A tracked carrier's hull is a folded steel trough, 320 mm wide inside, that needs a wall on each side; 120 walls a year. With x from the machine's middle and z from the floor, the trough's outer line runs from x −725 to 700 with its belly at z 90, 45 mm bevels at both lower corners and outer bend radii of 18; the top lies at z 356 behind x −440 and at 440 ahead of it. A wheel gearbox with its motor, up to 151 across, goes in from outside at x −590, z 190: it has a 151.5 mm spigot 8 long and a 194 mm flange with six 9 mm holes on a 176 circle, the first level with the centre, and it reacts 1,000 N m. The wall also passes half of the laden machine's 21.6 kN from the deck to a track frame on its outer face, in mud and rain.

The wall closes the trough, holds the drive and links deck to track frame, so one flat plate with the trough's own outline does all three. It is laser-cut from 8 mm S355 and welded along the trough's edge; the lower corners follow the 18 mm bends, which leaves no gap to fill.

The 152 mm hole centres the gearbox's spigot and lets the 151 mm motor pass, so the drive goes in and out as one unit. The plate is as thick as the spigot is long.

Six M8 threads are tapped straight into the plate on the 176 circle, so nobody has to hold nuts inside the hull. At 1,000 N m each screw takes 1,000 / (6 × 0.088) = 1.9 kN across, which the clamped flange carries by friction. The 8 mm of thread equals the screw's diameter. The top edge steps at x −440, from 356 to 440.

CAD program (CadQuery, mm):

```python
"""Hull side."""

import cadquery as cq

PLATE = 8
SPROCKET_X = -590
SPROCKET_Z = 190
HULL_TAIL = -725
HULL_HEAD = 700
BELLY_Z = 90
HULL_CHAMFER = 45
NOSE_Z = 356
STEP_X = -440
HULL_TOP = 440
GEAR_PILOT = 152
GEAR_PCD = 176

HULL_LINE = [(HULL_TAIL, NOSE_Z), (HULL_TAIL, BELLY_Z + HULL_CHAMFER), (HULL_TAIL + HULL_CHAMFER, BELLY_Z), (HULL_HEAD - HULL_CHAMFER, BELLY_Z),
             (HULL_HEAD, BELLY_Z + HULL_CHAMFER), (HULL_HEAD, HULL_TOP)]
TUB_R = 10

side = (
    cq.Workplane("XZ")
    .polyline([*HULL_LINE, (STEP_X, HULL_TOP), (STEP_X, NOSE_Z)])
    .close()
    .extrude(PLATE / 2, both=True)
    .edges("|Y")
    .filter(lambda e: e.Center().z < BELLY_Z + 2 * HULL_CHAMFER)
    .fillet(TUB_R + PLATE)
)

# Sprocket gear pilot and its ring of screws
gear_holes = (
    cq.Workplane("XZ", origin=(SPROCKET_X, 0, SPROCKET_Z))
    .circle(GEAR_PILOT / 2)
    .polarArray(GEAR_PCD / 2, 0, 360, 6)
    .circle(8 / 2)
    .extrude(PLATE, both=True)
)

result = side.cut(gear_holes)
```
